- Holds an inductive limit sensor on slotted aluminium profile. The same piece serves level and upright axes.
- Profile: a flat face with an 8 mm slot, its middle 20 mm from the profile's edge, taking M5 nuts.
- Sensor: M12 x 1 thread, 55 mm long, held by two thin nuts of 18 mm across flats. It points square to the slot, with its axis 14 mm above the profile's face.
- Target: a steel face that passes 40 mm from the slot's middle. The sensor's tip should stand about 2 mm short of it, and the gap is set with the nuts.
- The switching point is set by sliding the bracket along the slot, with a hex key from above.
- Load: the sensor's 24 g and a tug on its cable.
- Foam dust, indoors.
- 1600 a year.

At 1600 a year a laser-cut sheet with one bend is quick to make. The load is tiny, so 1.5 mm DC01 will do, tumbled to take off the burrs and zinc-plated.

The foot is 23 x 44 mm. Its two 5.5 mm holes lie 32 mm apart along the slot. Two screws keep the bracket from turning, and they stand either side of the sensor's body, so a key reaches both from above.

The upright flange is 25 mm high and has a 12.4 mm hole, 14 mm up. A nut's corners reach 10.4 mm from the axis. They end 3.6 mm above the foot's underside, just clear of the bend, which ends at 3 mm, and stay below the flange's top edge.

The flange stands 14 mm ahead of the slot's middle. The sensor then reaches 24 mm out of it to leave the 2 mm gap.

The model, in CadQuery:

```python
"""Sensor bracket. X runs back from the flange's front face, so the slot's middle lies at x = 14; Z runs up from the profile's face."""

import cadquery as cq

CLEAR = {3: 3.4, 4: 4.5, 5: 5.5, 6: 6.6, 8: 9}

SENSOR_D = 12
SENSOR_H = 14
HOLDER_T, HOLDER_L, HOLDER_W, HOLDER_H, HOLDER_SCREWS = 1.5, 23, 44, 25, ((14, -16), (14, 16))

radius = HOLDER_T
bend = radius + HOLDER_T

high = HOLDER_H
hole_h = SENSOR_H
hole_d = SENSOR_D + 0.4

piece = (
    cq.Workplane("XZ")
    .moveTo(0, high)
    .lineTo(HOLDER_T, high)
    .lineTo(HOLDER_T, bend)
    .tangentArcPoint((bend, HOLDER_T), relative=False)
    .lineTo(HOLDER_L, HOLDER_T)
    .lineTo(HOLDER_L, 0)
    .lineTo(bend, 0)
    .tangentArcPoint((0, bend), relative=False)
    .close()
    .extrude(HOLDER_W / 2, both=True)
)

screw_holes = cq.Workplane("XY").pushPoints(HOLDER_SCREWS).circle(CLEAR[5] / 2).extrude(HOLDER_T)
sensor_hole = cq.Workplane("YZ").center(0, hole_h).circle(hole_d / 2).extrude(HOLDER_T)

result = piece.cut(screw_holes).cut(sensor_hole)
```
